A flat air duct in a robot vacuum leads from the dust bin's port to the blower. It is an ABS tray with its upper side open; please design what closes it. It is never opened again and must not leak at 2 kPa of suction.

Origin: one corner of the port, on the tray's rim; seen from below, x runs to the right along the port and y toward the blower. The tray's outer corners, with their radii, are (0, 0), (50, 0), (50, 15.7) R20, (73, 60.7) R30, (73, 98.7) R17, (37, 98.7) R17, (37, 63.7) R30 and (0, 23.7) R15. Its walls are about 1.65 mm thick at the rim. The side at y 0 is the open port, with no wall.

The robot's upper shell lies 3.5 mm above the rim, and its runners near the port 2.8 mm. Air is filtered and dry. Quantity: 50,000 a year.

Since the joint is permanent and the tray is ABS, I make the lid in ABS too and weld it on by ultrasound. With a ridge to start the melt, that seals the rim without a gasket or screws. At this volume it is injection moulded.

The lid is a flat plate with the tray's own outline. At 1.8 mm it stays 1.7 mm clear of the shell, and 1 mm clear of the runners. Across the 50 mm width, 2 kPa bends a strip of it by 5 x 0.002 x 50⁴ / (384 x 2200 x 0.486) = 0.15 mm, which does no harm.

A rib 1.2 mm thick and 1 mm high runs just inside the tray's walls, with 0.05 to 0.1 mm of play. It centres the lid for welding. The rib stops at the port, so nothing stands across the air there.

The ridge for the weld is on the plate's underside: flat on flat, the rim would melt unevenly and could leak. It is triangular, 0.4 mm high and 0.5 mm wide, its middle 0.8 mm in from the outline, and runs all along the tray's walls but not across the port. While the lid still stands on the ridge, the rib already reaches 0.6 mm into the tray and centres it. The ridge's section of 0.11 mm² melts into a film of at most 0.11 / 1.65 = 0.07 mm on the rim, for which there is room above the lid.

The model, in CadQuery:

```python
"""Duct lid. The brief's origin lies at (3, -75.65, 27.5) here; x and y run as in the brief, and z points down into the tray."""

import cadquery as cq

THIN = 1.6
BAY_Y = -75
FAN = (58, 5)
PORT_X = (3, 53)
DUCT_Z = (27.5, 40.3)


def outline(points, z, grow=0):
    """A profile at z through corners (x, y, radius), grown all round."""
    wire = cq.Wire.makePolygon([cq.Vector(x, y, z) for x, y, _ in points], close=True)
    for x, y, radius in points:
        if radius:
            corner = cq.Vector(x, y, z)
            vertex = min(wire.Vertices(), key=lambda v: (v.Center() - corner).Length)
            wire = wire.fillet2D(radius, [vertex])
    profile = cq.Workplane("XY", origin=(0, 0, z)).add(wire).toPending()
    return profile.offset2D(grow) if grow else profile


def block(points, z0, z1, grow=0, draft=0):
    """An outline drawn at z0 and extruded to z1, where the draft has made it narrower."""
    return outline(points, z0, grow).extrude(z1 - z0, taper=draft)


DUCT = [(PORT_X[0], BAY_Y - 0.65, 0), (PORT_X[1], BAY_Y - 0.65, 0), (PORT_X[1], -60, 20), (FAN[0] + 18, -15, 30), (FAN[0] + 18, FAN[1] + 18, 17),
        (FAN[0] - 18, FAN[1] + 18, 17), (FAN[0] - 18, -12, 30), (PORT_X[0], -52, 15)]

lid = block(DUCT, DUCT_Z[0], DUCT_Z[0] - 1.8)
# the ridge that starts the weld: its flanks lean 30 degrees, and the port stays free of it
lid = lid.union(block([(x, y - 0.55, r) for x, y, r in DUCT[:2]] + DUCT[2:], DUCT_Z[0], DUCT_Z[0] + 0.4, grow=-0.55, draft=30))
lid = lid.cut(block([(x, y - 4, r) for x, y, r in DUCT[:2]] + DUCT[2:], DUCT_Z[0], DUCT_Z[0] + 0.5, grow=-1.05, draft=-30))
# the rib that centres the lid
lid = lid.union(block([(x, y + 2, r) for x, y, r in DUCT[:2]] + DUCT[2:], DUCT_Z[0], DUCT_Z[0] + 1, grow=-THIN - 0.15))
lid = lid.cut(block([(x, y - 4, r) for x, y, r in DUCT[:2]] + DUCT[2:], DUCT_Z[0], DUCT_Z[0] + 2, grow=-THIN - 1.35))

result = lid
```
